The barrel of an underwater dredging tool narrows in the middle, and this part makes the change of diameter. At one end it meets a tube 380 mm outside with a 6 mm wall. At the other, 160 mm away, it meets either a tube 500 mm outside with a 6 mm wall or a flat flange ring, 520 mm outside and 380 mm inside. Where it meets the wide tube, a pump body 200 mm across and three hoses of up to 25 mm, all within a radius of 150 mm, pass through it. Cutting bends the barrel with up to 15 kNm, and four outside ribs, added later, help at the narrow end. Water floods both sides. Each barrel has two of them, which makes eight a year.

Both places ask for the same change of diameter over the same length, so one shape serves twice, turned end for end. That halves the tooling: a single mandrel, on which a round blank of S355 is spun. A rolled cone would bring a seam and sharp edges to fit against the tubes.

The wall is 6 mm, like the tubes it is welded to. Where it joins the narrow tube, 15 kNm gives 23 MPa along the tube, or 138 N on each millimetre of its edge. The taper's wall starts 14 mm further out, middle to middle, so this force also bends the corner between them. Shared by tube and taper, that is about 138 x 14 / 2 = 966 Nmm per millimetre, or 161 MPa in a 6 mm wall. Together they make about 185 MPa before the ribs help. S355 yields at 355 MPa, so it bears this as a single load, but a weld does not bear it millions of times. The barrel must therefore not cut without its ribs, and the fatigue of the weld between them is still to be checked.

Each end is shaped for its weld. The narrow end turns inward to a flat floor, on which the 380 mm tube stands. The wide end finishes in a straight rim, 15 mm long and 500 mm across, that meets tube or flange squarely.

An opening of 320 mm in the floor leaves 60 mm all round the pump body, enough for the hoses.

The model, in FreeCAD:

```python
"""Taper."""

import FreeCAD as App
import Part
from FreeCAD import Vector
from math import acos, atan2, cos, hypot, pi, sin

WALL = 6
DRUM_R = 250
hole, foot, mouth, height, rim = 160, 187, DRUM_R, 160, 15


def on_circle(x, z, r, angle):
    """The point at an angle on a circle in the XZ plane."""
    return Vector(x + r * cos(angle), 0, z + r * sin(angle))


def spun_corners(inset=0):
    """Outline of a spun cone, or of its mandrel, in radius and height."""
    x0, z0, r0 = foot, 3 * WALL, 3 * WALL - inset
    x1, z1, r1 = mouth - 40, height - rim, 40 - inset
    out = atan2(z1 - z0, x1 - x0) - acos((r0 - r1) / hypot(x1 - x0, z1 - z0))

    start = Vector(hole, 0, inset)
    a = Vector(x0, 0, inset)
    b = on_circle(x0, z0, r0, out)
    c = on_circle(x1, z1, r1, out)
    d = Vector(mouth - inset, 0, z1)
    end = Vector(mouth - inset, 0, height)
    return [
        Part.LineSegment(start, a).toShape(),
        Part.Arc(a, on_circle(x0, z0, r0, (out - pi / 2) / 2), b).toShape(),
        Part.LineSegment(b, c).toShape(),
        Part.Arc(c, on_circle(x1, z1, r1, out / 2), d).toShape(),
        Part.LineSegment(d, end).toShape(),
    ]


lip = Part.LineSegment(Vector(mouth, 0, height), Vector(mouth - WALL, 0, height)).toShape()
bore = Part.LineSegment(Vector(hole, 0, WALL), Vector(hole, 0, 0)).toShape()
profile = Part.Wire(spun_corners() + [lip] + spun_corners(WALL)[::-1] + [bore])
cone = Part.Face(profile).revolve(Vector(0, 0, 0), Vector(0, 0, 1), 360)

result = cone
Part.show(result)
```
